- Makes the spindle of a rotary union turn with the hub of a rotary table.
- The spindle is 20 mm across and rises through a 21 mm hole in the hub's flat top. Just above the hub it has a flat, 8 mm high and 9 mm from the axis.
- Seal drag to overcome: allow 0.5 N m.
- Three hose barbs leave the spindle 12 mm above the hub, one straight above the flat and the others 120° to each side; their hexagons reach down to 9.4 mm.
- Air-cylinder fittings begin 54 mm from the axis.
- For service the hub must come off the spindle, once the barbs are out. Clean, dry room; 12 a year.

The drag is slight, so the collar is shaped by the space under the barbs. At 8 mm high it matches the spindle's flat and stays 1.4 mm below their hexagons.

A plain block of 44 × 30 mm does the job. Its 20.02 mm bore fits the spindle closely but does not centre it on the hub, as the 4.5 mm screw holes let the collar shift 0.25 mm each way. The union's own bearings centre the spindle, so the collar is slid over it first and then screwed down where it lies. Two M4 screws, 32 mm apart, fix it to the hub, with nearly 4 mm of wall on both sides of each hole. Their heads rise to 12 mm, level with the barbs, but stand between them, about 2 mm clear of the hexagons.

A third M4 screw enters from the side, and its tip bears on the flat. It holds by shape, so the spindle cannot slip round as it could in a friction clamp, and loosening one screw frees it. The 5 mm wall there gives the thread just over one diameter of length.

Aluminium 6061 is strong enough and light. The collar is milled from a block and left bare.

The part in CadQuery (millimetres):

```python
"""Spindle collar."""

import cadquery as cq

CLEARANCE = {3: 3.4, 4: 4.5, 5: 5.5, 6: 6.6, 8: 9, 10: 11, 12: 13.5, 16: 17.5}

FIT = 0.02  # added to the bore for play on the spindle, on the diameter
SPINDLE_D = 20
COLLAR = (44, 30, 8)
COLLAR_SCREWS = 4
COLLAR_GRIP = 4  # its tip bears on the spindle's flat

grip_hole = (
    cq.Workplane("XZ", origin=(0, COLLAR[1] / 2, COLLAR[2] / 2))
    .circle(COLLAR_GRIP / 2)
    .extrude(COLLAR[1] / 2)
)

collar = (
    cq.Workplane("XY")
    .box(*COLLAR, centered=(True, True, False))
    .edges("|Z")
    .fillet(3)
    .faces(">Z")
    .workplane(origin=(0, 0, COLLAR[2]))
    .hole(SPINDLE_D + FIT)
    .pushPoints([(-16, 0), (16, 0)])
    .hole(CLEARANCE[COLLAR_SCREWS])
    .cut(grip_hole)
)

result = collar
```
